On a pipe welding machine, two guide rails for a travelling column lie on the deck and need a cover against grinding dust and spatter. Heights count from the deck. Each rail's top is at 21.5 mm. At both ends a cap holds the cover: its spigot is 55.8 mm wide and 44 mm high, with a tapped M4 hole in each side at height 30, 11 mm in from the cap's lip. The lips are 1,774 mm apart, the spigots' inner ends 1,730 mm.

The column's sliders run along the covered rail. Each leaves a passage over a web at height 43, below a ceiling at 50, and down two slots 26 to 36 mm from the rail's middle, with floors at 15. A 90 kg person may step on the cover at mid-span. We need 120 a year.

The passage through the sliders dictates a channel, open below: a flat top between 43 and 50 mm, and a leg in each slot. I bend it from 3 mm sheet, 62.5 mm wide, with its top at 47 mm. That leaves 1 mm over the web at the ends, and 2.25 mm between leg and slot on the inner side. At mid-span the cover's own 26 N/m sags it by 0.5 mm, so only 0.5 mm is left there, and a downward bow from bending would rub on the sliders. Each cover must therefore be straightened to bow upward by 0.5 to 1.5 mm; the ceiling leaves 3 mm for that. A 56 mm inside width would slip over the spigots only while it is bare: about 0.1 mm of powder on each face would use up the 0.2 mm of play. The inside is therefore 56.5 mm wide, which leaves 0.5 mm of play once coated. A 1,774 mm cover would also fill the gap between the lips with no play at all, so this one is 1,773 mm long, with the holes still 1,752 mm apart; coated, it keeps 0.8 mm. The model below is drawn straight, without the upward bow.

The person decides the material. 883 N in the middle of 1,730 mm gives 382 N·m, and the 30 mm high section sees about 280 MPa. S235 would stay bent; S355 springs back. The sag is about 16 mm, just less than the 17 mm between legs and deck, so the deck soon catches a heavier load.

The blank is laser cut with one M4 clearance hole at each end, bent twice to a 4 mm inside radius, straightened to its upward bow and only then powder coated.

The part in build123d (millimetres):

```python
"""Travel rail cover."""

from functools import cache
from build123d import *

PY = (0, 1, 0)
PZ = (0, 0, 1)
CUT = Mode.SUBTRACT
CLEAR = {3: 3.4, 4: 4.5, 5: 5.5, 6: 6.6, 8: 9, 10: 11, 12: 13.5, 16: 17.5}


def place(origin, z_dir=PZ, x_dir=None):
    return Location(Plane(origin=origin, x_dir=x_dir, z_dir=z_dir))


COVER_W, COVER_TOP, COVER_H, COVER_T, COVER_R = 62, 47, 30, 3, 4  # bears a man at mid-span
TRACK_END = 1790
COLUMN_TRACK_START = 10
CAP_LIP = 3
CAP_SIDE_HOLE = (14, 30)
COVER_WIDER, COVER_SHORTER = 0.5, 1  # room for the powder coat, over the caps' spigots and between their lips


def both(size):
    return (-size / 2, size / 2)


def drill(points, way, d, depth):
    """Holes that enter faces which look along way."""
    with Locations(*[place(p, way) for p in points]):
        Cylinder(d / 2, depth, align=(Align.CENTER, Align.CENTER, Align.MAX), mode=CUT)


def folded(points, t, radius, z, plane=Plane.XY):
    """Sheet of thickness t along a middle line, bent at each corner to the inside radius."""
    line = [Vector(*p) for p in points]
    normals = [(b - a).normalized().rotate(Axis.Z, 90) for a, b in zip(line, line[1:])]
    mitres = [normals[0], *((a + b) / (1 + a.dot(b)) for a, b in zip(normals, normals[1:])), normals[-1]]
    left, right = ([p + m * side * t / 2 for p, m in zip(line, mitres)] for side in (1, -1))
    with BuildSketch(plane.offset(z[0])) as sketch:
        Polygon(*[(p.X, p.Y) for p in left + right[::-1]], align=None)
        for k in range(1, len(line) - 1):
            inside, outside = (left[k], right[k]) if normals[k - 1].cross(normals[k]).Z > 0 else (right[k], left[k])
            for corner, r in ((inside, radius), (outside, radius + t)):
                fillet(sketch.vertices().sort_by_distance(corner)[0], r)
    extrude(sketch.sketch, z[1] - z[0], dir=plane.z_dir)


COVER_LINE = [(side * (COVER_W + COVER_WIDER - COVER_T) / 2, COVER_TOP - down) for side, down in ((-1, COVER_H), (-1, COVER_T / 2), (1, COVER_T / 2), (1, COVER_H))]


def rail_cover(length):
    with BuildPart() as p:
        folded(COVER_LINE, COVER_T, COVER_R, both(length - 2 * CAP_LIP - COVER_SHORTER), Plane.YZ)
        drill([(end * (length / 2 - CAP_SIDE_HOLE[0]), (COVER_W + COVER_WIDER) / 2, CAP_SIDE_HOLE[1]) for end in (-1, 1)], PY, CLEAR[4], COVER_T)
    return p.part


@cache
def make_travel_rail_cover():
    return rail_cover(TRACK_END - COLUMN_TRACK_START)


result = make_travel_rail_cover()
```
